- The rear cross member of a two-wheeled caddy for a pool robot. It spaces the two side rails and carries the lower end of a sheet-metal shelf.
- Datum: the middle of the caddy, on the member's axis.
- Rails: their inner seats stand at 183 mm to each side. From each seat a plastic spigot, 21.85 mm across, reaches 15 mm inward.
- An M6 tie rod runs along the axis and draws the rails together.
- Shelf: its foot lies on top, with its underside 12.5 mm above the axis. It has 4.5 mm holes at 50 mm to each side, for 3.5 mm tapping screws that stop it from sliding.
- Load: a control box of 115 N, at worst all of it in the middle.
- Poolside splashes; pushed about by hand, so weight counts.
- 3,000 a year.

The spigots and the tie rod need a hollow member, and the shelf sets its top. Standard aluminium tube of 25 x 1.5 mm fits both: its 22 mm bore slides over the spigots with 0.15 mm to spare, and its top lies 12.5 mm above the axis.

With 115 N in the middle of 366 mm, the moment is 10.5 N m. Over a section modulus of 614 mm³ that is 17 MPa, a small part of what 6063-T6 bears, and the tube sags by only 0.2 mm. Steel would be heavier without need.

The tube is sawn square to 366 mm, so that its ends seat flat when the tie rod pulls the rails against them. It needs no threads or welded ends.

Two holes of 2.8 mm are drilled through the top wall only, 50 mm to each side. The shelf's tapping screws cut their thread there. Anodising protects the tube against splashes.

CAD program (build123d, mm):

```python
"""Rear tube. Its axis lies along z, and +y is up."""

from math import radians, tan
from build123d import *

DRAFT = 1
CUT = Mode.SUBTRACT
PILOT = {2.9: 2.3, 3.5: 2.8, 4.2: 3.35}  # holes that tapping screws form their thread in
REAR_D = 25
ROD_END = 183
CADDY_WALL = 1.5
FOOT_SCREW_X = 50


def lean(height, angle=DRAFT):
    return abs(height) * tan(radians(angle))


def outline(corners):
    """A flat outline through corners (x, y), rounded where a corner is (x, y, radius)."""
    with BuildSketch() as flat:
        Polygon(*[c[:2] for c in corners], align=None)
        for x, y, radius in (c for c in corners if len(c) > 2 and c[2]):
            fillet(flat.vertices().sort_by_distance((x, y, 0))[0], radius)
    return flat.sketch


def peg(at, d, z0, z1, draft=0, on=Plane.XY):
    """A round body, d across at z0, which narrows by the draft towards z1."""
    plane, height = Plane((*at, z0), z_dir=(0, 0, z1 - z0)), abs(z1 - z0)
    solid = Solid.make_cone(d / 2, d / 2 - lean(height, draft), height, plane) if draft else Solid.make_cylinder(d / 2, height, plane)
    return on.location * solid


def ring(at, bore, d, z0, z1, draft=0, on=Plane.XY):
    """A round wall, which thins by the draft from z0 towards z1."""
    step = lean(z1 - z0, draft)
    return on.location * Pos(*at) * lathe([(bore / 2, z0), (d / 2, z0), (d / 2 - step, z1), (bore / 2 + step, z1)])


def lathe(corners):
    """A body of revolution about z through corners (r, z) or (r, z, radius)."""
    return Solid.revolve(Plane.XZ * outline(corners).faces()[0], 360, Axis.Z)


ALONG_Y = Plane.XZ  # sketches in x and z
O = (0, 0)

with BuildPart() as tube:
    add(ring(O, REAR_D - 2 * CADDY_WALL, REAR_D, -ROD_END, ROD_END))
    add([peg((0, s * FOOT_SCREW_X), PILOT[3.5], -REAR_D, 0, on=ALONG_Y) for s in (1, -1)], mode=CUT)  # two sheet-metal screws keep the shelf's foot from sliding

result = tube.part
```
